Needed: a reduction wheel that runs round a fixed turret, because the servo's motor pinion occupies the space on its axis. Datum: the turret's top thrust face, z = 0.

- Turret: 6.0 mm across, below z = 0.
- Driving pinion: 11 teeth, module 0.3, shift +0.45, centres 9.0, teeth from z = -3.2 to -1.3. Ratio 49:11.
- A large wheel on that pinion's axis lies below z = -3.2.
- Above z = -1.2, a gear 6.9 mm across turns on the same 9.0 mm centres.
- The wheel turns as one with a steel pinion of 10 teeth, module 0.4, shift +0.5, whose end, 4.5 mm across, fills z = 0 to 1.6. Journals on that pinion carry both.
- 0.24 N·m at stall for seconds; up to 1,250 rpm.
- 10,000 a year, greased.

The teeth must run low and the pinion sits high, so the wheel is a hat: a toothed brim round a hollow crown.

The brim has 49 teeth, 15.02 mm across and 1.3 mm wide. It lies from z = -2.8 to -1.5, between the wheel below and the gear above. The crown is 9.4 mm across, which leaves 0.9 mm to that upper gear. Its 7 mm hollow clears the turret by 0.5 mm.

The teeth take 0.24 / 0.00735 = 33 N. On so narrow a brim that is about 1,450 MPa at the flanks, too much for brass. The wheel is 16MnCr5, turned in one holding, then broached and hobbed. The crown is well inside the tooth roots, so the hob can run out over it.

The 1.6 mm crown has a toothed hole, 0.03 mm tight on the pinion's end. Only the brim is case-hardened. The crown stays soft, so that the press fit can't crack it.

CAD program (CadQuery, mm):

```python
"""Second wheel. A hat: the toothed brim runs low, and the crown covers the turret.

Here z = 0 is the brim's underside, 2.8 below the turret's thrust face. Z_SECOND and Z_HAT are heights above the servo's underside.
"""

import math
import cadquery as cq

LEAD_IN = 0.3
PRESSURE_ANGLE, BACKLASH = 20, 0.01  # the pinions' teeth are this much thin
WHEEL_BACKLASH = 0.02  # the three hobbed wheels' teeth, which take up the scatter of the moulded centres
SECOND_WHEEL = (0.3, 49, -0.45, 15.02)
SECOND_PINION = (0.4, 10, 0.5, 5.08)
SECOND_STUB_D = 4.5
STUB_PRESS = 0.03
SECOND_PILOT_D = 3.5
Z_SECOND, SECOND_WHEEL_T = 25.2, 1.3
Z_HAT = 28
HAT_D = 9.4
HAT_BORE_D = 7
HAT_T = 1.6


def polar(r, angle):
    return r * math.cos(angle), r * math.sin(angle)


def gear_outline(gear, thin=BACKLASH, root_d=None):
    """Involute teeth, the first on +x."""
    module, teeth, shift, tip_d = gear
    angle, pitch_r = math.radians(PRESSURE_ANGLE), module * teeth / 2
    base_r, tip_r = pitch_r * math.cos(angle), tip_d / 2
    root_r = root_d / 2 if root_d else pitch_r - module * (1.25 - shift)
    foot_r, step = max(base_r, root_r), math.tau / teeth

    def half(r):
        roll = math.acos(min(1, base_r / r))
        return (module * (math.pi / 2 + 2 * shift * math.tan(angle)) - thin) / (2 * pitch_r) + math.tan(angle) - angle - math.tan(roll) + roll

    mid_r = (2 * foot_r + tip_r) / 3 + (tip_r - foot_r) / 10
    foot, mid, tip = half(foot_r), half(mid_r), half(tip_r)
    outline = cq.Workplane("XY").moveTo(*polar(root_r, -foot))
    for k in range(teeth):
        turn = k * step
        if root_r < foot_r:
            outline = outline.lineTo(*polar(foot_r, turn - foot))
        outline = (
            outline.threePointArc(polar(mid_r, turn - mid), polar(tip_r, turn - tip))
            .threePointArc(polar(tip_r, turn), polar(tip_r, turn + tip))
            .threePointArc(polar(mid_r, turn + mid), polar(foot_r, turn + foot))
        )
        if root_r < foot_r:
            outline = outline.lineTo(*polar(root_r, turn + foot))
        outline = outline.threePointArc(polar(root_r, turn + step / 2), polar(root_r, turn + step - foot))
    return outline.close()


def stub_hole(pinion, stub_d, pilot_d):
    """The toothed hole of a wheel, tight on the tips and flanks of its pinion's stub."""
    return gear_outline((*pinion[:3], stub_d - STUB_PRESS), BACKLASH + STUB_PRESS, pilot_d)


hollow = Z_HAT - Z_SECOND
hat = cq.Workplane("XY").circle(HAT_D / 2).extrude(hollow + HAT_T).faces(">Z").edges().chamfer(LEAD_IN)
wheel = (
    gear_outline(SECOND_WHEEL, WHEEL_BACKLASH)
    .extrude(SECOND_WHEEL_T)
    .union(hat)
    .cut(cq.Workplane("XY").circle(HAT_BORE_D / 2).extrude(hollow))
    .cut(stub_hole(SECOND_PINION, SECOND_STUB_D, SECOND_PILOT_D).extrude(hollow + HAT_T))
)

result = wheel
```
